Inside a toy's drive unit this divider carries the cell and holds the works down. Datum: output axis; z from the bottom grid plane; mm.

- It is clamped between towers at z 15 and roof bosses at z 16, by 2 mm screws at (-7.3, ±7.3) and (7.3, 7.3). A fourth screw, at (55.5, 0), clamps it between the board and a roof boss.
- Housing walls: y ±10.8, x -10.8 and 58.7.
- Pin sockets above, at (-8, 0) and (0, ±8), open downward at z 16, 5.5 wide: shut them off from the gears below. A 2.2 post at z 15 props the plate under each.
- Cell above: 42 x 20 x 6 from x 10.3. Its leads leave the rear end at y -6.5 to -4.5 and go down.
- Hold down the motor: top z 11.2, x 16.4 to 31.4, y -9.8 to 2.2.
- Hold down the board: top z 11.4, y ±10.5, x 32.8 to 58.4, with a leg forward to x 13 at y above 1.2.
- Passing through: a turning 7.0 hub at (0, 0) and a 1.5 pin at (7.5, -3.8). The hub's 9.4 collar, top z 14.8, must be held against a 12 N pull. Round the hub a roof boss, 10 outside and 7.2 inside, ends at z 16.
- 50,000 a year.

The clamping faces leave exactly 1.0 mm, so the tray is a 1 mm ABS plate, 69.3 x 21.4 mm, with everything else moulded onto it. It clears the housing by 0.1 mm all round.

The hub passes a 7.4 mm hole. Its 9.4 mm collar overlaps the rim by 1 mm and has 0.2 mm of float. A pull presses the rim against the roof boss above, so the thin plate doesn't have to bend.

Underneath, two ribs reach down to the motor at z = 11.2. A flange along the -y edge, two 1.8 mm posts and the rear screw's boss reach the board at z = 11.4. Flange and ribs also stiffen the plate. On top, a fence 2.5 mm high at each end keeps the cell from sliding, and tape holds it down.

The rear corner on the -y side is cut away behind x = 52.3, up to y = -3, so the cell's leads can turn down to the board.

The model, in build123d:

```python
"""Cell tray. Lies on the towers: it shuts the pin sockets off from the gears, holds gears, motor and board down, and carries the cell."""

import math
from build123d import *

BEAM_T = 7.8
DRAFT = 0.55
REAR = 59.95
HALF = 11.95
BOTTOM = 0.1
TOP = 23.9
WALL = 1.0
PLATE = 1.1
FIT = 0.1  # between mouldings that lie one in the other
FLOOR_Z = BOTTOM + PLATE  # top of the motor seat's plate
TRAY_TOP = TOP - BEAM_T - FIT  # the tray is the floor of the pin sockets and of the cell chamber
TRAY_Z = TRAY_TOP - WALL
HUB_BORE = 7.2
MODULE = 0.4
PINION_TEETH = 11
WHEEL_TEETH = 31
CENTRES, TRAIN_ANGLE = MODULE * (PINION_TEETH + WHEEL_TEETH) / 2, -27
LAY = (CENTRES * math.cos(math.radians(TRAIN_ANGLE)), CENTRES * math.sin(math.radians(TRAIN_ANGLE)))  # the rear gear pin
GEAR_BORE = 1.6
MOTOR_FLATS = 10
MOTOR_L = 15
MOTOR_X = 16.4
CELL_L = 42
CELL_X = 10.3
CELL_LEAD_Y, FENCE_L, FENCE_H = -5.5, 6, 2.5
CLEAR = 2.2
SCREW_BOSS = 4.2
TOWERS = [(-7.3, -7.3), (-7.3, 7.3), (7.3, 7.3)]
REAR_SCREW = (55.5, 0)
BOARD_Z, BOARD_T = 10.6, 0.8
BOARD_TOP = BOARD_Z + BOARD_T
POST = 1.8
TRAY_POSTS = [(15, 5), (31.4, 7.9)]


def discs(places, d, z):
    """Circles at height z, for bosses and their holes."""
    with BuildSketch(Plane.XY.offset(z)) as circles:
        with Locations(*places):
            Circle(d / 2)
    return circles.sketch


half, rear = HALF - WALL - 2.5 * FIT, REAR - PLATE - 2.5 * FIT
cell_rear = CELL_X + CELL_L
with BuildPart() as tray:
    with BuildSketch(Plane.XY.offset(TRAY_Z)) as plate:
        Polygon((-half, -half), (cell_rear, -half), (cell_rear, CELL_LEAD_Y + 2.5), (rear, CELL_LEAD_Y + 2.5), (rear, half), (-half, half), align=None)
        fillet(plate.vertices(), 0.5)
    extrude(amount=WALL)
    with BuildSketch(Plane.XY.offset(TRAY_TOP)):  # fences at the cell's ends
        with Locations((CELL_X - FIT - PLATE / 2, (LAY[1] + TOWERS[-1][1]) / 2), (cell_rear + FIT + PLATE / 2, -CELL_LEAD_Y)):
            Rectangle(PLATE, FENCE_L)
    extrude(amount=FENCE_H, taper=DRAFT)
    # a flange along the near edge and two posts hold the board, two ribs the motor
    with BuildSketch(Plane.XY.offset(TRAY_Z)):
        with Locations((MOTOR_X, FIT - half)):
            Rectangle(cell_rear - 1 - MOTOR_X, PLATE, align=Align.MIN)
        with Locations(*TRAY_POSTS):
            Circle(POST / 2)
        with Locations(REAR_SCREW):
            Circle(SCREW_BOSS / 2)
    extrude(amount=BOARD_TOP - TRAY_Z, taper=DRAFT)
    with BuildSketch(Plane.XY.offset(TRAY_Z)):
        with Locations(*[(MOTOR_X + MOTOR_L / 2 + side * MOTOR_L / 3, WALL / 2 - half) for side in (-1, 1)]):
            Rectangle(PLATE, half - WALL, align=(Align.CENTER, Align.MIN))
    extrude(amount=FLOOR_Z + MOTOR_FLATS - TRAY_Z, taper=DRAFT)
    extrude(discs([*TOWERS, REAR_SCREW], CLEAR, TRAY_TOP), BOARD_Z - TRAY_TOP, taper=-DRAFT, mode=Mode.SUBTRACT)
    for place, d in (((0, 0), HUB_BORE + 2 * FIT), (LAY, GEAR_BORE + 4 * FIT)):
        extrude(discs([place], d, TRAY_Z), WALL, mode=Mode.SUBTRACT)

result = tray.part
```
